Design the wrist body of a palletizing robot; it hangs level from the forearm. Datum: its pivot; x outward, y across, z up.

- Forearm eye: 270 wide, Ø194. Ø95 pin through both sides, outer faces y ±290. Its Ø159 cup sinks 32 into the +y face, four M12 on 125.
- Levelling rod: inner face y 211, Ø65 pin at x 610, z 505, head Ø80 × 10; up to 55 kN.
- Reducer at x 320, from below: face z −392, Ø400 spigot, twelve M16 on 444 from 15°, 400 × 4 O-ring. Ø198 wheel, top z −192; Ø80 × 18 bearing up to z −167, sliding.
- Motor at x 380, y −111, face z −100: 180 square, pilot Ø114.3, four M12 on 200, 82 × 4 O-ring, Ø66 pinion.
- Outlet plate: M6 at x 430 and 490, y 240, z −150. Ø50 cable hole at x 195, z −112.
- M12×1.5 oil plugs; Ø12 gauge hole in the +y side at x 320, z −375, above the tool flange's.

39 kN hangs at x 320. Dusty, 12 a year.

The load hangs 320 ahead of the pivot, and a rod 505 above it keeps the body level. So the part is a gear housing, a fork and a tall ear, which must stay true to each other. I cast it in one piece of steel in printed sand; welding would put joints in the rod's load path.

A 73 mm thick plate ties everything together. The Ø535 housing hangs under it, with its chamber open below so that reducer and wheel slide in as a unit. The top bearing's seat is 80.02, so its ring enters without force.

Two cheeks rise from the plate to Ø196 bosses, 290 apart inside, which leaves 10 mm each side of the forearm's eye.

The ear stands on a 55 mm wall. The rod runs about 85 mm outside that wall's middle and would twist it, so a cross rib backs it up from the plate.

The motor sits on a short neck bored to 70, through which its 66 pinion lifts out.

CAD program (CadQuery, mm):

```python
"""Wrist."""

from math import cos, radians, sin, sqrt, tan
import cadquery as cq

UP = (0, 0, 1)
DOWN = (0, 0, -1)
NEAR = (0, -1, 0)
FAR = (0, 1, 0)
PITCH = {6: 1, 12: 1.75, 16: 2}
LEAD_IN = 1  # chamfer at the mouth of each seat
REAM_STOCK = 0.3


def turned(corners, at, along):
    """Tools turned about z through corners (diameter, z), from z = 0 down, set at the points `at` with their -z along `along`."""
    profile = [(d / 2, z) for d, z in dict.fromkeys(corners)]
    tool = cq.Workplane("XZ").polyline(profile).close().revolve(360, (0, 0, 0), (0, 1, 0)).val()
    return cq.Workplane().newObject(
        [tool.moved(cq.Plane(point, normal=-cq.Vector(*along)).location) for point in at])


def holes(at, along, d, depth, kind="drill", sink=0, pitch=0):
    """Like holes that start at the points `at`. kind: "drill", "ream" or "tap"; depth is that of the full diameter or thread; sink, the countersink's diameter.

    Threads are plain, at the major diameter."""
    drill, drilled = d, depth
    if kind == "tap":
        lead = pitch or PITCH[d]
        drill, drilled = round(d - lead, 1), depth + 3 * lead
    elif kind == "ream":
        drill = round(d - REAM_STOCK, 1)
    mouth = [(sink, 0), (d, (d - sink) / 2)] if sink else [(d, 0)]
    point = -drilled - drill / 2 / tan(radians(59))
    return turned([(0, 0), *mouth, (d, -depth), (drill, -depth), (drill, -drilled), (0, point)], at, along)


def recess(at, along, d, depth, fit=False):
    """Like round recesses with flat floors. fit: it is a seat, and has a lead-in."""
    lead = LEAD_IN if fit else 0
    return turned([(d + 2 * lead, 0), (d, -lead), (d, -depth), (0, -depth), (0, 0)], at, along)


def polar(radius, angle, z=0, about=(0, 0)):
    return (about[0] + radius * cos(radians(angle)), about[1] + radius * sin(radians(angle)), z)


def circle_of(d, count, z, start=0, about=(0, 0)):
    return [polar(d / 2, start + 360 * k / count, z, about) for k in range(count)]


EAR = (610, 505)  # x and z of the levelling rod's eye, from the pivot
WRIST_OUT = 320

BEARING_SEAT = 80 + 0.02  # G7: the outer ring slides in
BEARING_WIDTH = 18
ROD_SEAL_BORE = 65
MOTOR_SIDE, MOTOR_PILOT, MOTOR_SCREW_CIRCLE = 180, 114.3, 200
MOTOR_SPIGOT = 4
REDUCER_CASE_D = 400
O_RINGS = {"Neck": (82, 4), "Wrist": (400, 4)}  # bore, cord
O_RING_ROOM = 3.1
PILOT_DEEP = MOTOR_SPIGOT + 1


def ring_step(at, along, name, play=0.2, depth=O_RING_ROOM):
    """A step that takes an O-ring under a lid or flange."""
    bore, cord = O_RINGS[name]
    return recess(at, along, bore + 2 * cord + play, depth)


def oil_port(at, along, depth):
    """For a taper plug DIN 906, which seals in its thread."""
    return holes(at, along, 12, depth, "tap", pitch=1.5)


CABLE_HOLE = 50
HOME_D = 12
HOME_Z = -375

WHEEL_RADIUS, PINION_RADIUS = 3 * 64 / 2, 3 * 20 / 2
WRIST_MOTOR_AT, WRIST_MOTOR_Z = (WRIST_OUT + 60, -sqrt((WHEEL_RADIUS + PINION_RADIUS) ** 2 - 60 ** 2)), -100
ROD_GRIP = 75
ROD_HEAD = (80, 10)

# Two cheeks round an eye. A stepped pin slides in from the near side, and a flanged cup,
# screwed to the far cheek, draws it up against the bearings.
WRIST_SLOT, WRIST_HALF = 145, 290
FORK_BORE, FORK_SUNK, FORK_SCREW_CIRCLE = 95, 32, 125
FORK_FLANGE = FORK_SCREW_CIRCLE + 34
FORK_FLOOR = WRIST_HALF - FORK_SUNK

WRIST_BOSS_D, WRIST_SIDE, WRIST_CHEEK_IN, WRIST_WALL, EAR_D, EAR_Y = 196, 275, 215, (145, 200), 175, (121, 206)
WRIST_PLATE = (52, 587, -223, -150)
HOUSING_D = 535
HOUSING_BOTTOM = -392
CHAMBER_TOP = -185
WRIST_CHEEK = [(-70, -68), (52, -223), (330, -223), (330, -150), (300, -140, 60), (66, 70)]
WRIST_BACK = [(-70, -68), (52, -223), (586, -223), (586, -42), (628, 0, 20), (628, 252, 200), (692, 478), (535, 548), (394, 331, 60), (112, 92, 70), (0, 92)]
WRIST_RIB = [(564, -160), (586, -160), (586, -42), (628, 0, 20), (628, 252, 200), (685, 453), (664, 459), (606, 255, 200), (606, 9), (564, -33)]
WRIST_RIB_SIDE = [(-120, -160), (150, -160), (150, 470), (125, 470), (-60, 0)]  # y, z
WRIST_BLEND = [(0, 0), (290, 0), (230, 5, 60), (WRIST_BOSS_D - 8, WRIST_HALF - WRIST_SIDE - 2), (0, WRIST_HALF - WRIST_SIDE - 2)]
WRIST_LUG, NECK_D, NECK_BORE, NECK_PLATE = (290, 350, -325), 130, 70, 20
WRIST_CASE_BOLTS, WRIST_CASE_COUNT, WRIST_CABLE_AT = 444, 12, (195, -112)
WRIST_OIL, WRIST_DRAIN_Z = (WRIST_OUT + 60, 85), -345
OUTLET_AT = (460, 290)
OUTLET_SCREWS = [(x, -50) for x in (-30, 30)]
WRIST_CUTS = dict(
    case_ring=ring_step([(WRIST_OUT, 0, HOUSING_BOTTOM)], UP, "Wrist", 2.5),
    case=recess([(WRIST_OUT, 0, HOUSING_BOTTOM + O_RING_ROOM)], UP, REDUCER_CASE_D + 0.1, 25, fit=True),
    bearing=recess([(WRIST_OUT, 0, CHAMBER_TOP - 4)], UP, BEARING_SEAT, BEARING_WIDTH + 5, fit=True),
    pilot=recess([(*WRIST_MOTOR_AT, WRIST_MOTOR_Z)], DOWN, MOTOR_PILOT, PILOT_DEEP, fit=True),
    motor_ring=ring_step([(*WRIST_MOTOR_AT, WRIST_MOTOR_Z - PILOT_DEEP)], DOWN, "Neck", depth=round(MOTOR_SPIGOT + O_RING_ROOM - PILOT_DEEP, 1)),
    ear_head=recess([(EAR[0], EAR_Y[0], EAR[1])], FAR, ROD_HEAD[0] + 1, ROD_HEAD[1]),
    cup=recess([(0, WRIST_HALF, 0)], NEAR, FORK_FLANGE + 1, FORK_SUNK),
    near_bore=holes([(0, -WRIST_HALF, 0)], FAR, FORK_BORE, WRIST_HALF - WRIST_SLOT + 5, "ream", FORK_BORE + 2),
    far_bore=holes([(0, FORK_FLOOR, 0)], NEAR, FORK_BORE, FORK_FLOOR - WRIST_SLOT + 5, "ream", FORK_BORE + 2),
    cup_screws=holes([(x, FORK_FLOOR, z) for x, z, _ in circle_of(FORK_SCREW_CIRCLE, 4, 0, 45)], NEAR, 12, 24, "tap"),
    ear=holes([(EAR[0], EAR_Y[1] - ROD_GRIP, EAR[1])], FAR, ROD_SEAL_BORE, ROD_GRIP + 2, "ream", ROD_SEAL_BORE + 2),
    pinion=holes([(*WRIST_MOTOR_AT, WRIST_MOTOR_Z)], DOWN, NECK_BORE, 90),
    motor=holes(circle_of(MOTOR_SCREW_CIRCLE, 4, WRIST_MOTOR_Z, 45, WRIST_MOTOR_AT), DOWN, 12, 24, "tap"),
    bolts=holes(circle_of(WRIST_CASE_BOLTS, WRIST_CASE_COUNT, HOUSING_BOTTOM, 15, (WRIST_OUT, 0)), UP, 16, 32, "tap"),
    oil=oil_port([(*WRIST_OIL, WRIST_PLATE[3])], DOWN, 39),
    drain=oil_port([(WRIST_OUT, HOUSING_D / 2, WRIST_DRAIN_Z)], NEAR, 15),
    drain_way=holes([(WRIST_OUT, HOUSING_D / 2, WRIST_DRAIN_Z)], NEAR, 9, 66),
    outlet=holes([(OUTLET_AT[0] + x, OUTLET_AT[1] + y, WRIST_PLATE[3]) for x, y in OUTLET_SCREWS], DOWN, 6, 12, "tap"),
    home=holes([(WRIST_OUT, HOUSING_D / 2, HOME_Z)], NEAR, HOME_D, 20, "ream", HOME_D + 2),
    cables=holes([(WRIST_CABLE_AT[0], WRIST_WALL[1], WRIST_CABLE_AT[1])], NEAR, CABLE_HOLE, 58, sink=CABLE_HOLE + 4))


def outline(corners):
    """A sketch through corners (x, y), or (x, y, radius) where they are rounded."""
    sketch = cq.Sketch().polygon([corner[:2] for corner in corners + corners[:1]])
    for x, y, *radius in corners:
        if radius:
            sketch = sketch.reset().vertices(cq.selectors.NearestToPointSelector((x, y, 0))).fillet(radius[0])
    return sketch.reset()


def section(corners):
    """Half a section to revolve about z, through corners (diameter, z) or (diameter, z, radius)."""
    return outline([(d / 2, *rest) for d, *rest in corners])


def at_y(y, x=0, z=0):
    """The upright plane at y, with x and z as its coordinates; its normal points to the near side."""
    return cq.Workplane("XZ", origin=(x, y, z))


def cast_wrist():
    """Poured in printed sand."""
    x0, x1, bottom, top = WRIST_PLATE
    rib = (
        at_y(0).placeSketch(outline(WRIST_RIB)).extrude(WRIST_SIDE, both=True)
        .intersect(cq.Workplane("YZ", origin=(500, 0, 0)).placeSketch(outline(WRIST_RIB_SIDE)).extrude(250))
    )
    blend = (
        at_y(0).placeSketch(section(WRIST_BLEND)).revolve(360, (0, 0, 0), (0, 1, 0))
        .rotate((0, 0, 0), (1, 0, 0), 90)
        .translate((0, -WRIST_SIDE, 0))
        .intersect(at_y(-WRIST_SIDE).placeSketch(outline(WRIST_CHEEK)).extrude(WRIST_HALF - WRIST_SIDE))
    )
    plate = (
        cq.Workplane(origin=(x0, 0, bottom))
        .box(x1 - x0, 2 * WRIST_SIDE, top - bottom, centered=(False, True, False))
        .edges("|Z and >X").fillet(25)
    )
    housing = cq.Workplane(origin=(WRIST_OUT, 0, HOUSING_BOTTOM)).circle(HOUSING_D / 2).extrude(bottom - HOUSING_BOTTOM)
    lug = (
        cq.Workplane(origin=(WRIST_LUG[0], -WRIST_SIDE, WRIST_LUG[2]))
        .box(WRIST_LUG[1] - WRIST_LUG[0], WRIST_SIDE - 250, bottom - WRIST_LUG[2], centered=False)
    )
    cheek = at_y(-WRIST_CHEEK_IN).placeSketch(outline(WRIST_CHEEK)).extrude(WRIST_SIDE - WRIST_CHEEK_IN)
    back = at_y(WRIST_WALL[1]).placeSketch(outline(WRIST_BACK)).extrude(WRIST_WALL[1] - WRIST_WALL[0])
    wrist = plate.union(housing).union(lug).union(cheek).union(back).union(rib).union(blend)
    for y in (-WRIST_SLOT, WRIST_HALF):
        boss = at_y(y).circle(WRIST_BOSS_D / 2).extrude(WRIST_HALF - WRIST_SLOT).edges("%CIRCLE").fillet(3)
        wrist = wrist.union(boss)
    ear = at_y(EAR_Y[1], *EAR).circle(EAR_D / 2).extrude(EAR_Y[1] - EAR_Y[0])
    neck = cq.Workplane(origin=(*WRIST_MOTOR_AT, top)).circle(NECK_D / 2).extrude(WRIST_MOTOR_Z - NECK_PLATE - top)
    flange = (
        cq.Workplane(origin=(*WRIST_MOTOR_AT, WRIST_MOTOR_Z - NECK_PLATE))
        .box(MOTOR_SIDE, MOTOR_SIDE, NECK_PLATE, centered=(True, True, False))
        .edges("|Z").fillet(14)
    )
    chamber = [(0, HOUSING_BOTTOM), (392, HOUSING_BOTTOM), (392, -370), (408, -362), (408, CHAMBER_TOP, 20), (110, CHAMBER_TOP), (106, CHAMBER_TOP - 4), (0, CHAMBER_TOP - 4)]
    core = at_y(0, WRIST_OUT).placeSketch(section(chamber)).revolve(360, (0, 0, 0), (0, 1, 0))
    return wrist.union(ear).union(neck).union(flange).cut(core)


part = cast_wrist()
for cut in WRIST_CUTS.values():
    part = part.cut(cut)

result = part
```
